Please design the housing of a round 24 V holding magnet. It also carries the flux from the magnet's back round to the outer edge of the working face. Measure from the rear mounting face, on the axis.

- Host: one central M6 screw, or two M4 screws opposite each other on a 26 mm circle, entering 5 to 6.5 mm. None may reach the magnet.
- Inside: a magnet and pole stack, 18 mm across and 18.5 mm high, stands on a flat floor and ends level with the rim. It carries about 1 T. After plating and potting, rim and pole are ground in one pass, flat within 0.02 mm; each needs 0.25 mm of stock for this.
- Round the stack: a coil 34.3 mm across its locating points, put in from the front. Its feet stay within a 33 mm circle.
- Leads: a flat sleeve, 3.4 × 1.9 mm, leaves sideways with its centre 2 mm above the floor, square to the line of the M4 screws.

Pull at the face is 157 N. The air is oily, from -10 to 40 °C. Room is 45 mm across and 35 mm long. We need 10,000 a year.

The job is to carry flux and take screws from behind. I turn the pot from S235 bar, then drill, tap and nickel plate it; 10,000 a year doesn't call for forging tools.

The screws set the base. Flux needs only 254 / (π × 18) = 4.5 mm of it, but 7 mm of full thread in holes 10.5 mm deep, with 1 mm of steel left in front, makes 11.5 mm. All three holes must be finished with a flat-ended drill: the point of a common 5 mm drill is 1.5 mm long and would break through the floor. With the 18.5 mm stack, the pot is 30 mm long once ground. I turn it 30.25 mm long, with the rim's chamfers at 0.75 mm outside and 0.55 mm in the bore, so that grinding leaves them as drawn.

The bore is 34.5 mm, which gives the coil 0.2 mm of play, and a 0.3 mm chamfer leads it in. The floor's 0.5 mm corner radius starts outside the coil's feet. At 40 mm outside, the wall is 2.75 mm thick and has 322 mm², more than the pole's 254. The rim's flat keeps 227 mm² between its chamfers.

A 3.8 mm side hole, centred 13.5 mm from the rear, passes the sleeve. Its outer edge is countersunk to spare the leads.

The part in CadQuery (millimetres):

```python
"""Pot, drawn as ground; it is turned 0.25 longer at the rim."""

import cadquery as cq

BODY_D, BODY_L, EDGE = 40, 30, 0.5
BORE_D, BORE_LEAD_IN = 34.5, 0.3
BASE_T, FLOOR_R = 11.5, 0.5
EXIT_D, EXIT_Z = 3.8, BASE_T + 2  # radial hole for both leads
CENTRE_THREAD, CENTRE_PITCH = 6, 1
SIDE_THREAD, SIDE_PITCH, SIDE_PCD = 4, 0.7, 26
SIDE_HOLES = [(0, side * SIDE_PCD / 2) for side in (1, -1)]
HOLE_DEPTH, FULL_THREAD, SINK = 10.5, 7, 0.3  # the host's screws go in 5 to 6.5, with thread lock
TAP_LEAD = 2  # pitches of unfinished thread beyond the full one
REAR = cq.Plane(origin=(0, 0, 0), xDir=(1, 0, 0), normal=(0, 0, -1))
EXIT = cq.Plane(origin=(-BODY_D / 2, 0, EXIT_Z), xDir=(0, 1, 0), normal=(-1, 0, 0))


def tap_depth(pitch):
    return FULL_THREAD + TAP_LEAD * pitch


def cup():
    return (
        cq.Workplane("XY")
        .circle(BODY_D / 2)
        .extrude(BODY_L)
        .faces("|Z")
        .edges()
        .chamfer(EDGE)
        .faces(">Z")
        .workplane()
        .hole(BORE_D, BODY_L - BASE_T)
        .faces(">Z")
        .edges(cq.selectors.RadiusNthSelector(0))
        .chamfer(BORE_LEAD_IN)
        .faces("|Z")
        .faces(">Z[-2]")
        .edges()
        .fillet(FLOOR_R)
    )


def make_pot():
    pot = cup()
    for places, d, pitch in (([(0, 0)], CENTRE_THREAD, CENTRE_PITCH), (SIDE_HOLES, SIDE_THREAD, SIDE_PITCH)):
        pot = (
            pot.copyWorkplane(cq.Workplane(REAR))
            .pushPoints(places)
            .hole(d - pitch, HOLE_DEPTH)
            .copyWorkplane(cq.Workplane(REAR))
            .pushPoints(places)
            .cskHole(d, d + 2 * SINK, 90, tap_depth(pitch))
        )
    return (
        pot.copyWorkplane(cq.Workplane(EXIT))
        .pushPoints([(0, 0)])
        .cskHole(EXIT_D, EXIT_D + 2 * SINK, 90, BODY_D - BORE_D)
    )


result = make_pot()
```
